The left end of a machine table is an open frame. It needs a top that keeps dropped mouldings out, and that an operator can wipe every day and lean a hand on.

Measured from the table's left end and front edge:
- Frame rails lie flush under the left 75 mm, and under depths 0 to 75, 110 to 185 and 425 to 500 mm. Their long edges are rounded to a radius of 9 mm.
- M6 threads in the rails at (20, 37.5), (272, 37.5) and (20, 405).
- A spare M6 fixing point is wanted at (120, 328), closed when not in use.
- A thick machine bed begins at 297 mm from the left.
- Guard posts stand from a depth of 440 mm on.
- Load: 200 N by hand anywhere.
- Two a year.

Daily wiping would wear paint through, so I choose stainless sheet. The part stays flat and is laser-cut complete, with 6.6 mm holes for the M6 screws.

It is 296 x 430 mm. That stops 1 mm short of the bed and 2 mm short of the guard posts, and still reaches 13 mm over the rear rail. The first 9 mm of that are the rail's rounded edge, so the sheet rests on 4 mm of flat, which still carries it. The front edge is set back 8 mm from the table's.

The thickness comes from the largest open field, between the second and third cross rails: 258 mm long, 230 mm wide between the rails' flats, with one free edge. As a simple strip, 200 N in its middle gives about 84 MPa and 2.3 mm of sag in 2 mm sheet. At the free edge only about half the width helps, so both may double. That is still acceptable for a hand, and needs no bent stiffener. The fourth hole has a nut welded under it as the spare fixing point, and a screw closes it.

The model, in FreeCAD:

```python
"""Left deck. x runs to the right from the table's middle, 850 mm from its left end; y runs from its front edge, and the underside lies on z = 0."""

import FreeCAD as App
import Part
from FreeCAD import Vector

BASE_W = 1700
TUBE = 75
FRONT_Y = TUBE / 2
BED_L = 1180
BED_X = 37
DECK_T, DECK_Y0, DECK_Y1, DECK_GAP = 2, 8, 438, 1
DECK_SCREWS = {-1: [(-830, FRONT_Y), (-578, FRONT_Y), (-830, 405)], 1: [(830, FRONT_Y), (653, FRONT_Y), (830, 405)]}
DECK_SPARE = (-730, 328)  # a screw closes this hole
UP = Vector(0, 0, 1)
CLEARANCE = {3: 3.4, 4: 4.5, 5: 5.5, 6: 6.6, 8: 9}


def on(z, points):
    return [Vector(x, y, z) for x, y in points]


def holes(points, way, d, depth):
    """Holes that enter at points, on a face that looks along way."""
    return [Part.makeCylinder(d / 2, depth, p, way * -1) for p in points]


side = -1
more = [DECK_SPARE]

inner = BED_X + side * (BED_L / 2 + DECK_GAP)
outer = side * BASE_W / 2
part = Part.makeBox(abs(outer - inner), DECK_Y1 - DECK_Y0, DECK_T, Vector(min(inner, outer), DECK_Y0, 0))
corners = [e for e in part.Edges if abs(e.Vertexes[0].Z - e.Vertexes[1].Z) > DECK_T / 2]
part = part.makeFillet(2, corners)
part = part.cut(holes(on(DECK_T, DECK_SCREWS[side] + more), UP, CLEARANCE[6], DECK_T))

result = part
Part.show(result)
```
